This part joins a blast tube to a gearbox and houses the shaft seals between them, at 10 bar. Positions run rearward from the gearbox face.

- Gearbox: bore 56 mm, 2.7 deep; six M5 screws on a 66 mm circle from 30°.
- Seals round a 35 mm sleeve that ends at 11: lip seal 52 × 7 from −2.5; toothed washer, 51.7 mm across, to 5.5; felt 46 mm across, to 9.5.
- Spring stack from 11 to 17.9: 39.6 mm across, with two ears 4.6 wide and 45.2 across.
- Tube: M42 × 1.5, nose at 20, sealed by a 39 × 2 O-ring round it.
- Liner through the middle: 29 mm.
- Motor axis 55 mm away at 0°: nut 45 mm across, from 0 to 7; behind it a collar that widens to 48 mm across at 26 and runs on past the part.
- Grease nipple, M6 taper, feeding the washer's rim.
- Grit and grease; 300 a year.

All the shaft seals must sit true to one shaft, so the part is turned from aluminium, with the spigot and the seats of these seals cut in one holding. The thread for the tube is cut from behind.

The spigot is 55.95 mm and enters the gearbox by 2.5 mm. Inside, the bore steps down from its open front, where the shaft seals go in: 52, 46, then 40 mm for the spring stack. Two milled slots take its ears. A 2.1 mm floor parts the stack from the tube's nose, and its 29.4 mm bore lets the liner through.

The plate is 75 mm across and 10 mm thick. At 10 bar over the 52 mm bore, 2.1 kN pulls on six screws, about 350 N each. A scallop of 25 mm radius clears the motor's nut by 2.5 mm.

The 50 mm hub leaves 4 mm round the tube and holds seven turns of thread. The thread's relief is also the O-ring's room. A 2.5 mm grease way, level with the washer's rim, opens into the 52 mm bore.

The model, in CadQuery:

```python
"""Tube flange. Its origin is the spigot's front face, 2.5 mm ahead of the gearbox face, and z runs rearward.
Names that end in _Z are stations along the whole tool, where the gearbox face is at 76."""

import math
import cadquery as cq


def contour(origin, *corners, bore=False):
    """A turned outline from front to rear as (radius, z).
    A corner is (diameter, station), and may add a chamfer."""
    spots = [cq.Vector(c[0] / 2, c[1] - origin) for c in corners]
    across = cq.Vector(1 if bore else -1, 0)
    around = [spots[0] + across, *spots, spots[-1] + across]
    points = []
    for corner, before, at, after in zip(corners, around, spots, around[2:]):
        size = corner[2] if len(corner) > 2 else 0
        back, on = (before - at).normalized(), (after - at).normalized()
        points += [at + back * size, at + on * size] if size else [at]
    return [(p.x, p.y) for p in points]


def polar(radius, *angles):
    return [(radius * math.cos(math.radians(a)), radius * math.sin(math.radians(a))) for a in angles]


CLEARANCE = {4: 4.5, 5: 5.5}
FLANGE_SCREW_D = 5
# a grease nipple for a room under pressure, with an M6 taper thread
GLAND_NIPPLE_D, GLAND_NIPPLE_PITCH, GLAND_NIPPLE_LENGTH, GLAND_NIPPLE_BORE = 6, 1, 5.5, 2.5
GEAR_MODULE, GEAR_COUNT, PINION_COUNT = 1.25, 68, 20
MOTOR_X = GEAR_MODULE * (GEAR_COUNT + PINION_COUNT) / 2
BOSS_END_Z = 76
LIP_SEAL_D, LIP_SEAL_WIDTH = 52, 7
LIP_SEAL_Z = 73.5
FLANGE_SEAT_D = 56
FLANGE_SCREW_R, FLANGE_SCREW_ANGLES = 33, range(30, 360, 60)
TAP_ROOM = 2
FITTING_TAP_ROOM = 1.5  # in pitches, past a fitting's end
SLEEVE_END_Z = 87
TUBE_D = 42
TUBE_Z = 96
FLANGE_Z, FLANGE_D, FLANGE_T, FLANGE_END_Z = LIP_SEAL_Z, 75, 10, 110
GLAND_D, GLAND_END_Z, FLANGE_HUB_D, SCALLOP_D = 54, 93, 50, 50  # the scallop clears the motor's lock nut and collar
GLAND_WASHER_Z, GLAND_WASHER_T, REAR_FELT_D = LIP_SEAL_Z + LIP_SEAL_WIDTH, 1, 46
REAR_FELT_Z, REAR_FELT_END_Z = GLAND_WASHER_Z + GLAND_WASHER_T, SLEEVE_END_Z - 1.5
GLAND_NIPPLE_ANGLE = 225
GLAND_WAY_DEPTH = 12
DUST_ROOM_D = 40
DUST_WASHER_T = 3
SPRING_PLATE_T = 1
DUST_SPRING_H = 1.9
EAR_SLOT_W, EAR_SLOT_L = 5, REAR_FELT_D - 0.4  # two ears keep washer and plates from turning
DUST_SPRING_Z = SLEEVE_END_Z + DUST_WASHER_T + SPRING_PLATE_T
DUST_SEAT_Z = DUST_SPRING_Z + DUST_SPRING_H + SPRING_PLATE_T
LINER_NOSE_D = 29
TUBE_RING = (39, 2)
FLANGE_OUT = contour(FLANGE_Z, (FLANGE_SEAT_D - 0.05, FLANGE_Z, 0.5), (FLANGE_SEAT_D - 0.05, BOSS_END_Z), (FLANGE_D, BOSS_END_Z, 0.3), (FLANGE_D, BOSS_END_Z + FLANGE_T, 0.5), (GLAND_D, BOSS_END_Z + FLANGE_T),
                     (GLAND_D, GLAND_END_Z), (FLANGE_HUB_D, TUBE_Z), (FLANGE_HUB_D, FLANGE_END_Z, 1))
FLANGE_IN = contour(FLANGE_Z, (LIP_SEAL_D, FLANGE_Z, 0.5), (LIP_SEAL_D, REAR_FELT_Z), (REAR_FELT_D, REAR_FELT_Z), (REAR_FELT_D, REAR_FELT_END_Z), (DUST_ROOM_D, REAR_FELT_END_Z, 0.3), (DUST_ROOM_D, DUST_SEAT_Z),
                    (LINER_NOSE_D + 0.4, DUST_SEAT_Z), (LINER_NOSE_D + 0.4, TUBE_Z, 0.3), (TUBE_D, TUBE_Z), (TUBE_D, FLANGE_END_Z, 0.3), bore=True)


def tapped_for(length, pitch):
    """How deep a fitting's hole is tapped."""
    return length + FITTING_TAP_ROOM * pitch


def radial(angle, radius, z):
    """A plane on a round piece whose normal points outward, and whose x points along the piece's -z."""
    return cq.Plane(origin=(*polar(radius, angle)[0], z), xDir=(0, 0, -1), normal=(*polar(1, angle)[0], 0))


GLAND_WAY = radial(GLAND_NIPPLE_ANGLE, FLANGE_D / 2, GLAND_WASHER_Z + GLAND_WASHER_T / 2 - FLANGE_Z)
GLAND_TAP_DEPTH = tapped_for(GLAND_NIPPLE_LENGTH, GLAND_NIPPLE_PITCH)

relief = cq.Workplane("XY", origin=(0, 0, TUBE_Z - FLANGE_Z)).circle((TUBE_D + 0.4) / 2).extrude(1.5 * TUBE_RING[1])
screw_holes = (
    cq.Workplane("XY")
    .pushPoints(polar(FLANGE_SCREW_R, *FLANGE_SCREW_ANGLES))
    .circle(CLEARANCE[FLANGE_SCREW_D] / 2)
    .extrude(FLANGE_END_Z - FLANGE_Z)
)
scallop = cq.Workplane("XY").center(MOTOR_X, 0).circle(SCALLOP_D / 2).extrude(FLANGE_END_Z - FLANGE_Z)
ear_slot = (
    cq.Workplane("XY", origin=(0, 0, REAR_FELT_END_Z - FLANGE_Z))
    .slot2D(EAR_SLOT_L, EAR_SLOT_W)
    .extrude(DUST_SEAT_Z - REAR_FELT_END_Z)
)

flange = (
    cq.Workplane("XZ")
    .polyline(FLANGE_OUT + FLANGE_IN[::-1])
    .close()
    .revolve(360, (0, 0, 0), (0, 1, 0))
    .cut(relief)
    .cut(screw_holes)
    .cut(scallop)
    .cut(ear_slot)
)
flange = (
    flange.copyWorkplane(cq.Workplane(GLAND_WAY))
    .pushPoints([(0, 0)])
    .cboreHole(GLAND_NIPPLE_BORE, GLAND_NIPPLE_D, GLAND_TAP_DEPTH, GLAND_WAY_DEPTH)
    .pushPoints([(0, 0)])
    .hole(GLAND_NIPPLE_D - GLAND_NIPPLE_PITCH, GLAND_TAP_DEPTH + TAP_ROOM)
)

result = flange
```
